- Horizontal member of a cantilever beam that carries a linear axis and its head.
- Datum: right end; front face of an upright plate, 12.7 thick and 60 high, standing on this part. From the right end to 112 mm it is only 34.5 high, and it slopes up to full height at 147 mm.
- Upright: M6 threads in its lower edge at 57, 122, 252, 317 and 377 mm from the right; 5 mm dowels at 87 and 347.
- Support below: from 0 to 237 mm, 30.5 ahead to 43.5 behind. M6 threads at 14, 82 and 154 (21.5 behind), and at 14 and 94 (16.5 ahead). Dowels at 117 (21.5 behind) and 48 (18.5 ahead). It is stiff only up to 168 mm.
- The axis base lies on top, 33 mm deep, ahead of the upright, from 159 mm leftwards. Right of that, housing and motor are level with it but must not touch. Past the housing's 12 mm flange, they lie from 27.5 mm ahead.
- The 5 kg head, its weight about 120 mm ahead of the upright, travels out to 422 mm; droop under 0.05 mm.
- 100 a year.

Taken alone, this plate would droop too much. At 76.5 x 23.82 mm it bends by 50 x 254³ / (3 x 69,000 x 86,200) = 0.046 mm under the head, and its twist adds 0.02 mm. The upright has 2.7 times its stiffness and brings the bending to about 0.01 mm. So the joint matters most: five M6 x 35 screws and two dowels, 5 x 32 mm, enter the upright from below. The screws are countersunk, because two of them lie over the support and must be flush.

The head also hangs 120 mm ahead and twists this open section, and that sets the plate's thickness. With a plate of 15.88 mm, the twist is 50 x 120² x 254 / (26,000 x 143,000) = 0.05 mm and the bending 0.02 mm, 0.07 mm in all, which misses the 0.05 mm by about 0.02 mm. At 23.82 mm the twist is 50 x 120² x 254 / (26,000 x 386,000) = 0.02 mm, and the droop about 0.03 mm in all. The axis base takes some of the twist, but it is only screwed on at points and I don't count on it.

The added 7.94 mm lies underneath, in place of the spacer that is the support's top layer. So the axis keeps its height, and the screws and dowels into the support keep their length. I ask the support's designer to leave the spacer out; the plate then rests on the stiff part, which ends at 168 mm. I ask the upright's designer for M6 threads 13 mm deep. The plate gains 0.7 kg and the spacer's 0.4 kg goes, so the beam is 0.3 kg heavier.

The plate is 422 mm long, the head's full reach, and its front edge is level with the axis base, which it carries across the full 33 mm.

The front of the top face is milled 1 mm lower from 169 mm to the right end. Housing and motor hang clear there, so only the axis base decides how the axis lies.

I mill it from 25.4 mm plate of 6061, which keeps the moving mass low. Dowel holes are reamed together with the neighbours; then it is anodised.

The model, in FreeCAD:

```python
"""Beam shelf, in the machine's coordinates: x to the right, y to the back, z up.

Its right end is at x = 262, the upright's front face at y = 596.5 and its own underside at z = 1091.7.
"""

import FreeCAD as App
import Part
from FreeCAD import Vector

T8 = 7.94
T13 = 12.7
T16 = 15.88
CLEAR = {2.5: 2.9, 3: 3.4, 4: 4.5, 5: 5.5, 6: 6.6, 8: 9, 10: 11}  # ISO 273 medium
COUNTERBORE = {2.5: 5, 3: 6.5, 4: 8, 5: 9.5, 6: 11}
CAB_W = 730
Y_Z = 1010  # underside of the Y axis
Y_WING = 69
X_END = 103
SHELF = (-160, 262, 563.5, 640)
SHELF_RELIEF, SHELF_RELIEF_R = 1, 10  # only the X base lies on the shelf: its housing and motor hang clear
CARRIAGE_Z = Y_Z + Y_WING
SHELF_Z, SHELF_T = CARRIAGE_Z + T13, T16 + T8  # so thick against the twist under the head; milled from 25.4 plate
BEAM_Y = 596.5  # back of the X axis


def bore(points, d, z, depth):
    """Flat-bottomed holes that run up from z at each point."""
    return [Part.makeCylinder(d / 2, depth, Vector(x, y, z)) for x, y in points]


def cone(points, d, z):
    """A 90 degree countersink or lead-in, d across at its mouth."""
    return [Part.makeCone(d / 2, 0, d / 2, Vector(x, y, z)) for x, y in points]


def plate(x0, x1, y0, y1, z0, t, r):
    box = Part.makeBox(x1 - x0, y1 - y0, t, Vector(x0, y0, z0))
    return box.makeFillet(r, [e for e in box.Edges if e.BoundBox.ZLength > t / 2])


SHELF_FIX = [(108, 618), (180, 618), (248, 618), (168, 580), (248, 580)]
SHELF_DOWELS = [(145, 618), (214, 578)]
BEAM_DOWELS = [(x, BEAM_Y + T13 / 2) for x in (-85, 175)]
BEAM_BACK_FIX = [(x, BEAM_Y + T13 / 2) for x in (-115, -55, 10, 140, 205)]

relief_z = SHELF_Z + SHELF_T - SHELF_RELIEF
part = plate(*SHELF, SHELF_Z, SHELF_T, 3)
part = part.cut(plate(X_END - SHELF_RELIEF_R, CAB_W, 0, BEAM_Y, relief_z, SHELF_RELIEF, SHELF_RELIEF_R))

holes = bore(SHELF_FIX + BEAM_BACK_FIX, CLEAR[6], SHELF_Z, SHELF_T)
holes += bore(SHELF_FIX[:3], COUNTERBORE[6], relief_z, SHELF_RELIEF)  # the front two stand in the relief
holes += cone(BEAM_BACK_FIX, 2.24 * 6 + 0.1, SHELF_Z)
holes += bore(SHELF_DOWELS + BEAM_DOWELS, 5, SHELF_Z, SHELF_T)

result = part.cut(holes).removeSplitter()
Part.show(result)
```
